Behind each control box in the robot's cabinet there is an opening for reaching its plugs and rear screws. Design the panel that closes it and lets the box's warm air out.

The opening is 403 x 643 mm, upright. From its centre, M5 threads stand at ±182 mm across and ±302 up and down. They lie 1.5 mm behind the cabinet's outer face, and the panel should end flush with that face. An earthing tab will be welded to the inside, 227 mm below the centre and 164 to one side or the other, so both places must stay solid.

The box gives off at most about 250 W and has no filter. Mains parts are inside, so fingers must stay out. Indoors, coated to match the cabinet. We use 100 a year.

Flush mounting sets the sheet at 1.5 mm, and plain DC01 cuts, welds and coats well. The panel is 400 x 640 mm, which leaves 1.5 mm all round for coating and for the welded opening's tolerance. It needs no folds, as four M5 screws hold it flat in 5.5 mm holes.

Warm air rises, so the vents are in two groups, one 220 mm above the centre and one as far below. Cool air enters low and leaves high, without a fan in the panel. Each group has six slots of 200 x 6 mm, together 12 x 11.9 = 143 cm². Whether that is enough for 250 W is to be measured.

At 6 mm the slots keep fingers out. Strips of 10 mm stay between them, so the sheet remains stiff. The slots end 100 mm from the centreline, well short of the earthing tab's place on either side. One panel therefore fits both openings.

CAD program (build123d, mm):

```python
"""Rear panel. Vented at top and bottom. It opens the way to a control box's rear screws and plugs"""

from types import SimpleNamespace
from typing import NamedTuple
from build123d import *

THREAD = {d: SimpleNamespace(pitch=p, clear=c, head=h, sink=s, key=k, flats=f) for d, p, c, h, s, k, f in [
    (2, 0.4, 2.4, 3.8, 4.3, 1.5, 4), (2.5, 0.45, 2.9, 4.5, 5, 2, 5), (3, 0.5, 3.4, 5.5, 6, 2.5, 5.5), (4, 0.7, 4.5, 7, 7.5, 3, 7),
    (5, 0.8, 5.5, 8.5, 9, 4, 8), (6, 1, 6.6, 10, 11, 5, 10), (8, 1.25, 9, 13, 14.5, 6, 13), (10, 1.5, 11, 16, 17.5, 8, 16),
    (12, 1.75, 13.5, 18, 20, 10, 18), (16, 2, 17.5, 24, 26, 14, 24), (20, 1.5, 22, 30, 33, 17, 30)]}  # M20 has the fine pitch
SKIN_T = 1.5
PANEL_W = 450
PANEL_H = 640
PANEL_EDGE = 18
REAR_W, VENT_L, VENT_W, VENT_PITCH, VENT_ROWS, VENT_Z = 400, 200, 6, 16, 6, 220


def above(z):
    """A face at height z that looks up."""
    return Plane.XY.offset(z)


def outline(corners):
    """A polygon. A third number breaks its corner: a chamfer, or a radius if it is negative."""
    points = [c[:2] for c in corners]
    area = sum(a[0] * b[1] - a[1] * b[0] for a, b in zip(points, points[1:] + points[:1]))
    with BuildSketch() as s:
        Polygon(*(points if area > 0 else points[::-1]), align=None)
        for x, y, size in (c for c in corners if len(c) == 3 and c[2]):
            corner = s.vertices().sort_by_distance((x, y, 0))[0]
            chamfer(corner, size) if size > 0 else fillet(corner, -size)
    return s.sketch


def turned(corners, mode=Mode.ADD, on=Plane.XY):
    """Revolves a half section of (radius, height) corners about the normal of a plane."""
    revolve(on.location * (Plane.XZ * outline(corners)), Axis(on.origin, on.z_dir), mode=mode)


class Holes(NamedTuple):
    """Like holes in one face. kind: drill, flat (bottomed), tap or ream; sink: a counterbore's diameter and depth."""
    face: Plane
    spots: list
    d: float
    depth: float
    kind: str = "drill"
    blind: bool = False
    sink: tuple = (0, 0)

    @property
    def pilot(self):
        """Diameter and depth of the drill."""
        if self.kind == "tap":
            pitch = THREAD[self.d].pitch
            return round(self.d - pitch + 0.001, 2 if self.d < 3 else 1), self.depth + 1.7 * pitch * self.blind
        if self.kind == "ream":
            return round(self.d - 0.2, 1), self.depth + self.blind
        return self.d, self.depth

    def seats(self, lift=0.0):
        """Where the screws' heads bear."""
        return [self.face.location * Pos(x, y, lift - self.sink[1]) for x, y in self.spots]


def drill(*patterns):
    """Cuts hole patterns into the part that is being built."""
    for h in patterns:
        d, depth = h.pilot
        steps = [(h.sink[0] / 2, 0), (h.sink[0] / 2, -h.sink[1])] * bool(h.sink[0]) + [(h.d / 2, -h.sink[1]), (h.d / 2, -h.depth)]
        if h.blind and h.kind in ("tap", "ream"):
            steps += [(d / 2, -h.depth), (d / 2, -depth)]
        point = 0.3 * d * (h.blind and h.kind != "flat")
        with BuildPart(mode=Mode.PRIVATE) as tool:
            turned([(0, 0), *steps, (0, -depth - point)])
        add([tool.part.moved(h.face.location * Pos(x, y)) for x, y in h.spots], mode=Mode.SUBTRACT)


PANEL_SCREWS = {w: [(x * (w / 2 - PANEL_EDGE), y * (PANEL_H / 2 - PANEL_EDGE)) for x in (1, -1) for y in (1, -1)] for w in (PANEL_W, REAR_W)}

with BuildPart() as p:
    with BuildSketch():
        RectangleRounded(REAR_W, PANEL_H, 2)
        with Locations((0, VENT_Z), (0, -VENT_Z)), GridLocations(1, VENT_PITCH, 1, VENT_ROWS):
            SlotOverall(VENT_L, VENT_W, mode=Mode.SUBTRACT)
    extrude(amount=SKIN_T)
    drill(Holes(above(SKIN_T), PANEL_SCREWS[REAR_W], THREAD[5].clear, SKIN_T))

result = p.part
```
